Please design the lid for the electronics room in a robot's base. The opening is 250 × 340 mm in a flat milled rim. Measured from its centre, with x across the 250 mm, eight M6 threads lie at (±131, ±176), (0, ±184) and (±139, 0).

A soft rubber strip 9 mm wide runs round the opening. Sleeves 10 mm across at the screws stop its squeeze at 3 mm, from 4 mm free. Allow 5 N per mm of strip pushing back. The room must keep out dust and water to IP67, and the lid comes off for service. Stay within 310 × 400 mm. The tumbler cannot take a piece this long, and hands will touch the edges. We need 400 a year.

The lid must stay flat between screws, or the seal opens at mid-span. The longest span is about 176 mm. For a 50 mm wide strip of plate held at both ends, 5 N/mm bends 6 mm steel by 0.07 mm. At 3 mm thickness it would be 0.53 mm, half of the rubber's 1 mm squeeze. So the plate is 6 mm.

It is laser cut from S235 and painted, with no folds or ribs, so its underside lies flat on rubber and sleeves. The outline is 302 × 392 mm with 27 mm corners, which covers the strip and all eight screws. The holes are 6.6 mm for M6, smaller than the sleeves, so each sleeve has plate to stop against. Since the plate cannot be tumbled, both outer edges get a 0.5 mm chamfer, which also helps the paint to hold.

The model, in build123d:

```python
"""Hatch cover."""

import math
from build123d import *

def grid(xs, ys):
    return tuple((x, y) for x in xs for y in ys)


LEAD_IN = 0.8
PLATE_EDGE = 0.5  # the chamfer round a laser-cut plate that is too long for the tumbler
PITCH = {3: 0.5, 4: 0.7, 5: 0.8, 6: 1, 8: 1.25, 10: 1.5, 12: 1.75, 16: 2, 20: 2.5, 24: 3}
CLEAR = {3: 3.4, 4: 4.5, 5: 5.5, 6: 6.6, 8: 9, 10: 11, 12: 13.5, 16: 17.5, 20: 22, 24: 28}
TAP_LEAD = 3  # pitches drilled beyond a blind thread
DRILL_POINT, REAM_LEAD = 118, 0.5
HATCH = (250, 340)
HATCH_RIM = 28
HATCH_SCREWS = grid((-131, 131), (-176, 176)) + grid((0,), (-184, 184)) + grid((-139, 139), (0,))
LID_T = 6


def tangents(circles):
    """The straight spans of a belt that runs counter-clockwise round circles (x, y, radius)."""
    spans = []
    for (x0, y0, r0), (x1, y1, r1) in zip(circles, (*circles[1:], circles[0])):
        heading = math.atan2(y1 - y0, x1 - x0) - math.asin((r1 - r0) / math.hypot(x1 - x0, y1 - y0))
        out = Vector(math.sin(heading), -math.cos(heading))
        spans.append([Vector(x0, y0) + out * r0, Vector(x1, y1) + out * r1])
    return spans


def belt(circles):
    """The face inside such a belt; a negative radius stands for a hollow corner at that point, filleted."""
    spans = tangents([(x, y, max(r, 0)) for x, y, r in circles])
    for k, (_, _, r) in enumerate(circles):
        if r < 0:
            before, after = ((b - a).normalized() for a, b in (spans[k - 1], spans[k]))
            setback = -r * math.tan(math.radians(before.get_angle(after) / 2))
            spans[k - 1][1], spans[k][0] = spans[k - 1][1] - before * setback, spans[k][0] + after * setback
    with BuildLine() as line:
        for (a, b), (c, _) in zip(spans, (*spans[1:], spans[0])):
            Line(a, b)
            if (c - b).length > 1e-6:
                TangentArc(b, c, tangent=b - a)
    return Face(line.wire())


def oblong(x0, x1, y0, y1, r):
    return (x0 + r, y0 + r, r), (x1 - r, y0 + r, r), (x1 - r, y1 - r, r), (x0 + r, y1 - r, r)


def centred(width, height, r):
    return oblong(-width / 2, width / 2, -height / 2, height / 2, r)


def grown(circles, by):
    return tuple((x, y, r + by) for x, y, r in circles)


def peg(face, d, length):
    """A plain cylinder that stands on a face, or goes into it if the length is negative."""
    return Solid.make_cylinder(d / 2, abs(length), face.offset(min(length, 0)))


def spun(points):
    """A closed profile (radius, z) revolved about Z."""
    with BuildPart() as part:
        revolve(Face(Wire.make_polygon([(r, 0, z) for r, z in points])), Axis.Z)
    return part.part


def tap_drill(cut):
    return round(cut.d - (cut.pitch or PITCH[cut.d]), 2)


def cutter(cut):
    """What a feature takes away."""
    r, z = cut.d / 2, -cut.depth
    point = lambda radius, at: [(radius, at), (0, at - radius / math.tan(math.radians(DRILL_POINT / 2)))]
    if cut.kind == "faced":
        return peg(Plane.XY, cut.d, cut.depth)
    if cut.kind == "bored" or cut.edge:
        edge = cut.edge or LEAD_IN
        return spun([(0, 0), (r + edge, 0), (r, -edge), (r, z), (0, z)])
    if cut.kind == "drilled":
        return spun([(0, 0), (r, 0), *point(r, z)])
    if cut.kind == "reamed":
        return spun([(0, 0), (r, 0), (r, z), (r - 0.1, z), *point(r - 0.1, z - REAM_LEAD)])
    if cut.kind == "tapped":
        core = tap_drill(cut) / 2
        return spun([(0, 0), (r, 0), (r, z), (core, z), *point(core, z - TAP_LEAD * (cut.pitch or PITCH[cut.d]))])
    return peg(Plane.XY, cut.d, z)


def machine(cuts):
    """Takes the machined features out of the part that is being built."""
    if cuts:
        add([cut.face.location * Pos(x, y) * tool for cut, tool in zip(cuts, map(cutter, cuts)) for x, y in cut.spots], mode=Mode.SUBTRACT)


edge = PLATE_EDGE
face = Plane.XY
circles = grown(centred(*HATCH, 1), HATCH_RIM - 2)
thickness = LID_T
holes = [(CLEAR[6], HATCH_SCREWS)]
windows = ()
cuts = ()
edge = edge

with BuildPart() as part:
    with BuildSketch(face):
        add(belt(circles))
        for d, spots in holes:
            with Locations(*spots):
                Circle(d / 2, mode=Mode.SUBTRACT)
        for window in windows:
            add(belt(window), mode=Mode.SUBTRACT)
    extrude(amount=thickness)
    if edge:
        chamfer([line for side in part.faces().filter_by(face) for line in side.outer_wire().edges()], edge)
    machine(cuts)

result = part.part
```
